The thin skins of a drone's right wing need support between the root rib and the rib that carries a boom, 26 and 225 mm out from the root joint. Inside its skins the section is 12% thick and 3.4% cambered; the chord is 213 mm at the inner end and 197 at the outer. Places fore and aft are from a datum line square to the root joint, 109 mm behind the leading edge at the inner end and 100 at the outer. Three tubes already in place run straight through: 20 mm across, 36 mm ahead of the datum line and 6 above the chord plane; 12 mm, 15 ahead and 4.7 up; 12 mm, 34 aft and 4.7 up. A flat bundle of leads, 17 mm wide and reaching up to 9 mm above the chord plane, runs from 6 mm aft at the root to 9.5 mm aft at the boom. Lift in a pull-up averages 1 kPa and compresses the top skin; 80 cores a year.

The core only has to keep two skins apart and stop the top one buckling, so rigid foam does it at the least weight. It is routed on both faces from a block and bonded to both skins.

The tubes are fixed before the core arrives, so their grooves are open at the top and the core is pushed up over them from below. The grooves are 0.4 mm wider than the tubes.

Everything else is cut from the underside, where lift pulls the skin taut. The lead channel is 19 to 20 mm wide with its roof 9.5 mm above the chord plane. Two hollows, 179 mm long and 25 and 19 mm wide, save weight. All pocket corners have a 3.2 mm radius for the cutter. The core is 0.2 mm short of each rib and ends at 90% of the chord, where the foam is still 5 mm thick. It is thinnest under the grooves: at the boom end 1.2 mm is left below the 20 mm tube and 1.0 mm below the rear one. A light push on the tail can snap it there, so the core is carried and pushed home on a board that bears under its whole width.

The model, in FreeCAD:

```python
"""Right inner core, drawn as the left one and mirrored.

x = 0 is the drone's centreline, 194.3 mm inboard of the root joint, and the right wing lies toward -x.
y runs aft from the brief's datum line, and z up from the chord plane.
"""

import math
import FreeCAD as App
import Part
from FreeCAD import Vector

RIB_GLUE = 0.18
TOP_GLUE = 0.18  # more under a panel's top skin, which locates on the ribs' noses
SKIN = 1.0
ROOT_X = 194.3
TIP_X = 1121
WING_ROOT, WING_TIP = (194, -110, 105), (1120, -70, 70)  # x, leading edge, trailing edge
WING_THICK, WING_CAMBER = 0.12, 0.04
CORE_END = 0.9
CORE_GLUE = 0.2
ROOT_RIB_T = 26
BOOM_RIB_T = 32
INNER_HOLLOWS = [(230, 409, -76, -51, 9), (230, 409, 45, 64, 4)]
CORE_CORNER = 3.2
MAIN_SLEEVE = (-36, 6, 20, 18.1)
REAR_SLEEVE = (34, 4.7, 12, 10.1)
SPAR = (-15, 4.7, 12, 10)
GROOVE_FIT = 0.4
LOOM_WAY, LOOM_END, LOOM_ROOF = (-3.5, 15.5), (-0.5, 19.5), 9.5  # the loom's channel at the root and at the boom
BOOM_X = 435
POCKET_DEPTH = 20

FOIL_STEPS = 18


def through(points):
    curve = Part.BSplineCurve()
    curve.interpolate(Points=points, Parameters=[float(k) for k in range(len(points))])
    return curve.toShape()


def foil_point(chord, s, side, off):
    """The point at chord fraction s, `off` outside; y runs aft from the leading edge."""
    def inside(f):
        half = 5 * WING_THICK * chord * (0.2969 * math.sqrt(f) - 0.126 * f - 0.3516 * f ** 2 + 0.2843 * f ** 3 - 0.1036 * f ** 4)
        return Vector(0, f * chord, half * (1 + side * 2 * WING_CAMBER / WING_THICK * (1 - (1 - f) ** 4)) + 0.25 * f)

    way = inside(s + 1e-7) - inside(s)
    way.normalize()
    p = inside(s) + Vector(0, -way.z, way.y) * off
    return Vector(0, p.y, side * p.z if s else 0)


def foil_points(chord, side, off, end, sink):
    fractions = [end * (k / FOIL_STEPS) ** 2 for k in range(FOIL_STEPS + 1)]
    return [foil_point(chord, s, side, off - sink * (side > 0) * math.tanh(12 * s) ** 4) for s in fractions]


def wing_edges(x):
    f = (x - WING_ROOT[0]) / (WING_TIP[0] - WING_ROOT[0])
    return [a + (b - a) * f for a, b in zip(WING_ROOT[1:], WING_TIP[1:])]


def wing_wire(x, off, end, sink):
    lead, trail = wing_edges(x)
    shift = Vector(x, lead + SKIN, 0)
    upper, lower = ([p + shift for p in foil_points(trail - lead - 2 * SKIN, side, off, end, sink)] for side in (1, -1))
    return Part.Wire([through(upper), Part.makeLine(upper[-1], lower[-1]), through(lower)])


def wing_body(x0, x1, end):
    """What fits between the skins, with its bond lines."""
    return Part.makeLoft([wing_wire(x, -RIB_GLUE, end, TOP_GLUE) for x in (x0, x1)], True, True)


INNER_CORE = (ROOT_X + ROOT_RIB_T + CORE_GLUE, BOOM_X - BOOM_RIB_T / 2 - CORE_GLUE)
INNER_TUBES = (MAIN_SLEEVE, SPAR, REAR_SLEEVE)


def loom_channel():
    """In the inner core's underside."""
    (x0, x1), (a, b), (c, d) = INNER_CORE, LOOM_WAY, LOOM_END
    z = LOOM_ROOF - POCKET_DEPTH
    corners = [(x0 - 8, a), (x1 + 8, c), (x1 + 8, d), (x0 - 8, b), (x0 - 8, a)]
    outline = Part.makePolygon([Vector(x, y, z) for x, y in corners])
    return Part.Face(outline).extrude(Vector(0, 0, POCKET_DEPTH))


def core_hollows(rows):
    hollows = []
    for x0, x1, y0, y1, roof in rows:
        box = Part.makeBox(x1 - x0, y1 - y0, POCKET_DEPTH, Vector(x0, y0, roof - POCKET_DEPTH))
        upright = [e for e in box.Edges if e.BoundBox.ZLength > 1]
        hollows.append(box.makeFillet(CORE_CORNER, upright))
    return hollows


def tube_groove(y, z, d):
    """Round at the bottom and open at the top."""
    r = (d + GROOVE_FIT) / 2
    left, right = Vector(0, y - r, z), Vector(0, y + r, z)
    up = Vector(0, 0, 30)
    bottom = Part.Arc(left, Vector(0, y, z - r), right).toShape()
    sides = Part.makePolygon([right, right + up, left + up, left])
    return Part.Face(Part.Wire([bottom] + sides.Edges)).extrude(Vector(TIP_X, 0, 0))


def wing_core(span, tubes, pockets):
    """Rigid foam, bonded to both skins and behind their seam. The tubes lie free in its grooves.."""
    core = wing_body(*span, CORE_END)
    for y, z, d, _ in tubes:
        core = core.cut(tube_groove(y, z, d))
    for pocket in pockets:
        core = core.cut(pocket)
    return core


def make_left_inner_core():
    return wing_core(INNER_CORE, INNER_TUBES, [loom_channel(), *core_hollows(INNER_HOLLOWS)])


left = make_left_inner_core()

result = left.mirror(Vector(0, 0, 0), Vector(1, 0, 0))
Part.show(result)
```
